- A small window under each drone arm lets two LEDs shine down, so the aircraft is seen at dusk.
- Datum: centre of the opening, z up from the arm's outer face.
- Opening: 18.2 x 4.8 with round ends, through a 1.0 mm plate. The lens goes in from inside and must not fall out.
- LED board: 22 x 6.4 x 0.8, underside at z 3.2, LEDs facing down, 1.5 mm holes at x ±8.3. It has no other support from below.
- Ribs of the arm come down to z 4.2 above the board.
- The arm's underside takes knocks in landings.
- 400,000 a year.

The lens also has to carry the board, so one clear piece does both and no bracket is needed. Polycarbonate stands knocks better than acrylic, and moulding gives window and pegs in one shot.

The window is 18 x 4.6 mm, 0.1 mm clear all round, and flush with the arm. Its outer edge is bevelled 0.3 mm. Behind the plate a flange 1 mm wider all round and 1.1 mm thick stops it from falling out, and the tool parts under this flange.

Two 2.6 mm pegs rise from the flange to z 3.2 and hold the board 1.1 mm above it, which is the room for the LEDs. Pins of 1.25 mm on the pegs enter the board's holes. The arm's ribs, 0.2 mm above the board, trap the stack without screws or glue.

The model, in FreeCAD:

```python
"""Arm lens, drawn in its place along the arm: the centre of the opening is at x 44, y 0, and z 0 is the arm's outer face."""

import FreeCAD as App
import Part
from FreeCAD import Vector

WALL, THIN = 1.1, 1.0  # thickness of the flange; of the arm's plate, which the window fills
DRAFT = 0.012  # 0.7 degrees
LENS_AT, LENS_L, LENS_W, LENS_PEG, LAMP_Z = 44, 18, 4.6, 8.3, 3.2
LAMP_HOLE = 1.5


def pin(at, diameter, tip, root, draft=DRAFT):
    """A round boss with that diameter at its tip, which widens toward its root."""
    length = abs(root - tip)
    return Part.makeCone(diameter / 2, diameter / 2 + draft * length, length, Vector(*at, tip), Vector(0, 0, root - tip))


def lens_outline(by=0.0, z=0.0):
    radius = LENS_W / 2 - by
    left = LENS_AT - (LENS_L - LENS_W) / 2
    right = LENS_AT + (LENS_L - LENS_W) / 2
    a, b = Vector(left, -radius, z), Vector(right, -radius, z)
    c, d = Vector(right, radius, z), Vector(left, radius, z)
    edges = [
        Part.LineSegment(a, b).toShape(),
        Part.Arc(b, Vector(right + radius, 0, z), c).toShape(),
        Part.LineSegment(c, d).toShape(),
        Part.Arc(d, Vector(left - radius, 0, z), a).toShape(),
    ]
    return Part.Face(Part.Wire(edges))


pegs = [(LENS_AT + side * LENS_PEG, 0) for side in (1, -1)]

window = lens_outline().extrude(Vector(0, 0, THIN))
window = window.makeChamfer(0.3, [e for e in window.Edges if e.BoundBox.ZMax < 0.01])
flange = lens_outline(-1, THIN).extrude(Vector(0, 0, WALL))

lens = window.multiFuse(
    [flange]
    + [pin(at, 2.6, LAMP_Z, THIN + WALL) for at in pegs]
    + [pin(at, LAMP_HOLE - 0.25, LAMP_Z + 1.1, LAMP_Z) for at in pegs]
).removeSplitter()

result = lens
Part.show(result)
```
